In a robot joint the motor's stator must be held true to the reducer. Distances run back from the reducer's flange face: its body is 115 mm across and 20 long, the stator 115 across from 27.5 to 52.5 with 6.5 mm of winding at each end, a 60 x 78 x 10 bearing from 61 to 71, and a 96 mm brake from 72.5 with three M3 screws on 88 mm. The housing offers a 120 mm bore, a seat 140.6 across, and 12 M5 threads on 130 mm, which also take the reducer's 433 N m. From 54 on, two ribs 16 wide, with fully rounded noses, reach in to radius 58, at ±149° from where three 3.2 mm leads leave. Cooling air must pass the winding. 600 a year.

One turned part lines up everything: a single bore of 115 mm takes the reducer's body and the bonded stator. Aluminium draws heat from the winding. Thick 6061 tube saves about a quarter of a solid bar, but the floor's 75 mm hole keeps the tube's bore small, so over four fifths of it still turns to chips.

The housing's 120 mm bore leaves a wall of just over 2 mm. A 3 mm flange is clamped between reducer and housing; the twelve screws need 433 / 0.065 / 12 / 0.15 = 3.7 kN each for friction to carry the torque. Only the first 10 mm behind the flange fit the bore closely; the rest is relieved, so it slides in easily.

The bearing sits in the floor against a 1 mm lip, and the brake's pilot closes the seat behind it. Three 16 mm windows at the rear let out the leads and clear the two ribs. With three 6.5 mm vents at the front winding, they also let air through the motor.

The model, in build123d:

```python
"""Large motor can. The reducer's flange face lies at z = 65, and distances back from it run toward -z; the leads leave at +x, toward the housing's neck."""

import math
from types import SimpleNamespace
from build123d import *

CLEARANCE = {2.5: 2.9, 3: 3.4, 4: 4.5, 5: 5.5, 6: 6.6, 8: 9}
SPIGOT_PLAY = 0.1
LEAD_IN = 0.5
SLEEVES = (5, 10)
CAN_FLANGE, WINDING_GAP, MOUNT, RING_WIDTH, READ_GAP, BOARD, STANDOFF = 3, 1, 5, 4, 1.5, 1.6, 5
WAVE_HEIGHT = 1.5
BEARING_LIP, LIP_REACH, RETAINER = 1, 1.5, 1.5  # the rotor bearing's outer ring is shut in between this lip of the motor can and the brake's pilot
BRAKE_ANGLE = 60
VENT = 6.5
WINDOW_ROUND = 4


def joint_size(**sizes):
    """A joint's sizes, and the stations along its axis that follow from them. z = 0 is the axis of the neck; the output looks to +z."""
    s = SimpleNamespace(**sizes)
    s.front_end = s.leg - WAVE_HEIGHT - s.front_bearing[2]
    s.gear_seat = s.leg - s.gear_out
    s.seat = s.gear_seat - CAN_FLANGE
    s.gear_end = s.gear_seat - s.gear_depth
    s.input_end = s.gear_end - s.input_length
    s.stack_top = s.gear_end - WINDING_GAP - s.winding
    s.stack_end = s.stack_top - s.stack
    s.can_floor = s.stack_end - s.winding - WINDING_GAP
    s.bearing_top = s.can_floor - BEARING_LIP
    s.bearing_end = s.bearing_top - s.bearing[2]
    s.can_end = s.bearing_end - RETAINER
    s.brake_end = s.can_end - s.brake_length
    s.mount_end = s.brake_end - MOUNT
    s.shaft_end = s.mount_end + READ_GAP
    s.ring_top = s.shaft_end + RING_WIDTH
    s.board_top = s.mount_end - BOARD - STANDOFF
    s.board_end = s.board_top - BOARD
    s.motor_ring = s.bearing[0] + 2
    s.hub_floor = s.leg + s.hub_disc
    s.tube_mouth = s.hub_floor + s.tube_nut[3] + LEAD_IN
    s.seal_bore = s.spigot - 0.8 * s.cord
    return s


MR60 = SimpleNamespace(socket=(8.5, 22, 12), plug=(8.5, 22, 10), reach=15, contacts=[(0, 6.5), (0, 0), (0, -6.5)], contact=3.5, hole=2.8)
LARGE_BOARD = SimpleNamespace(
    name="large", d=80, back=35, front=(44, 30), circle=72, screw=3, motor=30.5, connector=MR60, power=(36, 16), bus=(0, 21), brake=(37.5, -25),
    sink=21, sink_step=(23.5, 27.5), sink_circle=72, tongue=(54, 21), earth=(49.5, -14.5))
HEAVY_LINES = {"bus": 3, "minus": 3.2, "plus": 3.2, "earth": 2.2, "purge": 4}
LARGE = joint_size(  # J1 and J2
    name="Large", r=74, leg=90, neck=104, back_bend=105, side_bend=35, throat_bend=12, seam=11, band=11, band_thick=4.5,
    cover_screw=4, cover_screws=((-57, 34, 14), (44, 50, 40)), cover_lip=5,  # x, y and length of each pair; where the back pair's edge is blunted
    wall=4, seat_bore=120, seat_ring=16, mouth=140.6, seal=(142, 6),
    spigot=130, seam_play=0.06, socket_grade="JS7", spigot_length=16, spigot_bore=98, cord=2, o_ring=123, radial=(4, 16, 23), dowel=(5, 14), hub_disc=8,
    gear=32, gear_flange=(140, 11), gear_ring=18, gear_body=115, gear_depth=20, gear_out=25, gear_bore=38, output=104, input=55, input_length=5,
    flange_screws=(5, 25, 12, 130), hub_screws=(5, 16, 12, 72), rotor_screws=(4, 10, 4, 46),  # thread, length, count, circle
    stator=115, stack=25, winding=6.5, rim=2.8, air_gap_d=87, rotor_bore=72, slots=24, poles=28, lead=3.2, window=16,
    bearing=(60, 78, 10), front_bearing=(45, 55, 6), waves=6, input_seal=(63, 5), loop=((76, 42), (75, -30), 36),  # the twist loop's two corners and its top
    tube_bearing=(35, 55, 10), tube_bore=30, tube_flats=33, tube_collar=39, tube_nut=(7, 1.5, 52, 8), output_ring=46,  # the nut's KM number, pitch, diameter and width
    brake=96, brake_length=16, brake_screws=(3, 25, 3, 88), mount_bore=66, board=LARGE_BOARD, shaft_lines=HEAVY_LINES, neck_lines=HEAVY_LINES,
    rated=281, peak=433, tilt=580, speed=150, motor_torque=4.3, motor_amps=(19, 29), brake_torque=5)
DOWN = (Align.CENTER, Align.CENTER, Align.MAX)


def outline(points, plane=Plane.XZ):
    """A closed outline; on the XZ plane it is the half section (radius, z) of a round piece."""
    with BuildSketch(plane) as sketch:
        Polygon(*points, align=None)
    return sketch.sketch


def circle_of(d, count, start=None):
    """Points on a bolt circle; without a start angle they straddle the x axis."""
    start = 180 / count if start is None else start
    angles = [math.radians(start + k * 360 / count) for k in range(count)]
    return [(d / 2 * math.cos(a), d / 2 * math.sin(a)) for a in angles]


def on_top(points, z):
    return [Pos(x, y, z) for x, y in points]


def bore(places, d, depth):
    """Plain holes, down from each place."""
    with Locations(*places):
        Cylinder(d / 2, depth, align=DOWN, mode=Mode.SUBTRACT)


def mark(at, z_dir, x_dir):
    return Location(Plane(origin=at, x_dir=x_dir, z_dir=z_dir))


def seam_arc(s):
    """Centre (x, z) and radius of the curved part of a cover's seam."""
    radius = round(1.15 * s.r)
    return -round(0.13 * s.r), s.seam - radius, radius


def seam_height(s, at):
    x, z, radius = seam_arc(s)
    return z + math.sqrt(radius**2 - max(at - x, 0) ** 2)


def cover_screws(s):
    """x, y, the length, the level of the head's seat and the level of the thread's mouth, for each of a cover's four screws."""
    screws = []
    for (x, y, length), sleeve in zip(s.cover_screws, SLEEVES):
        mouth = round(seam_height(s, x) + sleeve / 2, 1)
        screws += [(x, side * y, length, mouth + 1.5 * s.cover_screw - length, mouth) for side in (1, -1)]
    return screws


def can_edges(s):
    """Outside and inside of the motor can, each from the reducer's end back."""
    flange, pilot, c = s.gear_flange[0] / 2, (s.seat_bore - SPIGOT_PLAY) / 2, LEAD_IN
    rear = max(s.brake / 2, pilot - 8)
    outside = [(flange, s.gear_seat), (flange, s.seat), (pilot, s.seat), (pilot, s.seat - 10), (pilot - 0.3, s.seat - 11), (pilot - 0.3, s.can_end + pilot - 0.3 - rear), (rear, s.can_end)]
    step = [(s.gear_body / 2, s.gear_end - 1), (s.stator / 2 + c, s.gear_end - 1), (s.stator / 2, s.gear_end - 1 - c)] if s.stator < s.gear_body else []
    clear, seat = s.stator / 2 - s.rim + 1, s.bearing[1] / 2
    inside = [(s.gear_body / 2 + c, s.gear_seat), (s.gear_body / 2, s.gear_seat - c), *step, (s.stator / 2, s.stack_end), (clear, s.stack_end), (clear, s.can_floor),
              (seat - LIP_REACH, s.can_floor), (seat - LIP_REACH, s.bearing_top), (seat, s.bearing_top), (seat, s.can_end + 0.3), (seat + 0.3, s.can_end)]
    return outside, inside


def window_start(s):
    """Radius from which the can's three rear windows run outward. The leads leave by the one toward the neck, along the axis while the joint is built."""
    return round(s.stator / 2 - s.rim - s.lead - 0.5, 1)


def window_angles(s):
    """The other two make room for the cover's back ribs."""
    return [0, *(math.degrees(math.atan2(y, x)) for x, y, *_ in cover_screws(s)[:2])]


def window_top(s):
    return s.stack_end - 1


def vent_places(s):
    """Vents at the front end winding: with the windows they let the purge air through the motor."""
    return [mark((x, y, s.gear_end - 1.5 - VENT / 2), (x, y, 0), (0, 0, 1)) for x, y in circle_of(s.seat_bore, 3, BRAKE_ANGLE)]


def vent_depth(s):
    return (s.seat_bore - s.stator) / 2 + 1


s = LARGE

outside, inside = can_edges(s)
thread, _, count, circle = s.flange_screws
with BuildPart() as can:
    revolve(outline(outside + inside[::-1]), Axis.Z)
    bore(on_top(circle_of(circle, count), s.gear_seat), CLEARANCE[thread], CAN_FLANGE)
    bore(on_top(circle_of(s.brake_screws[3], 3, BRAKE_ANGLE), s.can_floor), s.brake_screws[0], s.can_floor - s.can_end)
    bore(vent_places(s), VENT, vent_depth(s))
    with BuildSketch(Plane.XY.offset(s.can_end)):
        with Locations(*(Rot(0, 0, angle) * Pos(window_start(s), 0) for angle in window_angles(s))):
            RectangleRounded(s.window + 10, s.window, WINDOW_ROUND, align=(Align.MIN, Align.CENTER))
    extrude(amount=window_top(s) - s.can_end, mode=Mode.SUBTRACT)

result = can.part
```
